A small drone lands on four feet, one under each motor pod. They soften landings and keep the clear pods off the table.

Heights are from the pod's flat underside, which is 5.0 mm across:
- The pod's floor is 0.9 mm thick, with a 2.4 mm hole in its middle. The hole opens to 3.0 mm at the underside, over a depth of 0.3 mm.
- The motor's bottom is 3.0 mm above the underside, and its leads need the space beside the hole.
- The craft weighs 24 g and may fall 1 m.
- The foot is pushed in from below, must stay in, and may need no glue.
- Number needed: 800,000 a year.

With no glue allowed and access only from below, a soft barb does the work. TPE can be squeezed through the hole and springs out behind it, and it also cushions the landing.

The barb is 3.0 mm across, as wide as the hole's lead-in, so it centres itself there. It must shrink by 0.6 mm, or 20%, to pass, and then overlaps the floor by 0.3 mm all round. A land of 0.2 mm keeps its edge from being a feather. The tip ends 2.0 mm above the underside, 1 mm short of the motor.

The stem fills the 2.4 mm hole. Below it the pad is 3.8 mm across and 1.6 mm high, inside the pod's flat, with a rounded lower edge.

It is injection moulded lying on its side. The mould parts through its axis, so the barb is no undercut.

CAD program (build123d, mm):

```python
"""Foot. It stands on z = 0, and the pod's underside is at z = POD_Z."""

import functools
from build123d import *

RIB = 0.9
POD_Z = 1.6
FOOT_D = 3.8
FOOT_STEM_D, FOOT_BARB_D, FOOT_LAND, FOOT_BARB = 2.4, 3, 0.2, 1.1  # the barb is no wider than the hole's lead-in, so that a thumb pushes it through


@functools.cache
def make_foot():
    neck = POD_Z + RIB
    with BuildPart() as foot:
        with BuildSketch(Plane.XZ):  # stem and barb
            Polygon((0, 0), (FOOT_D / 2 - 0.1, 0), (FOOT_D / 2, POD_Z), (FOOT_STEM_D / 2, POD_Z), (FOOT_STEM_D / 2, neck), (FOOT_BARB_D / 2, neck),
                    (FOOT_BARB_D / 2, neck + FOOT_LAND), (FOOT_STEM_D / 2 - 0.2, neck + FOOT_BARB), (0, neck + FOOT_BARB), align=None)
            fillet(vertices().group_by(Axis.Y)[0].sort_by(Axis.X)[-1], 0.6)
        revolve(axis=Axis.Z)
    return foot.part


result = make_foot()
```
